Behind the push button of an underwater control panel, this part keeps water from the circuit board and passes the finger's push to a switch. Each panel has one button.

Heights in mm from the panel's face, negative inward; all round features are centred on the button.

- Polycarbonate window with a flooded well: floor at −4.4, underside at −6.2, a central hole 10 across, and four holes on a 14.6 circle that widen from 1.4 at the floor to 1.9 below.
- Button cap: its socket has a mouth at −2.7, a throat 2.8 across and 0.9 long, and a room 3.4 across behind it. Its skirt leaves 21 × 21 free on the floor. Travel 0.9.
- Switch: top at −7.1, works at 3 N.
- Water to 5 m deep must neither leak in nor press the switch.
- Chlorinated water, 5 to 35 °C.
- 30,000 a year.

Depth must not press the switch, so the moving area has to be small. A diaphragm over the 10 mm hole, with a 4 mm plunger, works like a piston of about 7 mm: 38.5 mm² × 0.049 N/mm² = 1.9 N, safely under 3 N. With a 14 mm hole it would be 3.1 N and the switch would close by itself.

The diaphragm is 0.8 mm thick. TPE is moulded straight on to the window as a second shot, which saves a clamp ring and a loose seal. An 18 mm flange lies on the well's floor, and the rubber fills the four tapered holes, so it is keyed even if the bond ages.

The plunger ends at −6.7 and leaves 0.4 mm over the switch; the other 0.5 mm of travel works it. On top, a mushroom with a 3.4 mm head buttons into the cap's socket. The pin gate sits in its tip.

The part in build123d (millimetres):

```python
"""Button seal. Moulded on to the lens and keyed through it, it closes the well's floor. Its small diaphragm takes 1.9 N at 5 m of water, and its plunger stands 0.4 over a switch of 3 N."""

import math
from build123d import *

BUTTON_WELL, BOOT, PLUNGER = (-4.4, -6.2), (10, 18, 0.8), (4, -6.7)  # floor of the well; diaphragm, flange, thickness; diameter, foot
BOOT_KEYS = (14.6, 1.4, 1.9)
BUTTON_STEM = (2.8, 3.4, -2.7)


def polar(r, angle, at=(0, 0)):
    return at[0] + r * math.cos(math.radians(angle)), at[1] + r * math.sin(math.radians(angle))


def turned(*profile):
    """A profile (diameter, z), revolved about z."""
    return Solid.revolve(Face(Wire.make_polygon([(d / 2, 0, z) for d, z in profile])), 360, Axis.Z)


def boot_keys(at=(0, 0)):
    """Tapered holes in the floor of the button's well, which the diaphragm fills as it is moulded on."""
    (pcd, neck, foot), (floor, under) = BOOT_KEYS, BUTTON_WELL
    return [Pos(*p) * turned((0, under), (foot, under), (neck, floor), (0, floor)) for p in bolt_circle(pcd, at)]


def button_stem(head_room=0):
    """The section (diameter, z) of the mushroom on the diaphragm, from its shoulder upward, or of its socket in the cap."""
    neck, head, shoulder = BUTTON_STEM
    return [(neck, shoulder), (neck, shoulder + 0.9), (head, shoulder + 1), (head, shoulder + 1.2), (neck - 0.4, shoulder + 1.9 + head_room), (0, shoulder + 1.9 + head_room)]


def bolt_circle(pcd, at=(0, 0)):
    return [polar(pcd / 2, 45 + 90 * k, at) for k in range(4)]


(hole, flange, thick), (d, foot), floor, shoulder = BOOT, PLUNGER, BUTTON_WELL[0], BUTTON_STEM[2]
top = floor + 1.2
section = [(0, foot), (d - 0.2, foot), (d, top - thick), (hole, top - thick), (hole, floor), (flange, floor), (flange - 0.2, top), (d + 0.2, top), (d, shoulder), *button_stem()]
with BuildPart() as seal:
    with BuildSketch(Plane.XZ):
        Polygon(*((size / 2, z) for size, z in section), align=None)
    revolve(axis=Axis.Z)
    add(boot_keys())

result = seal.part
```
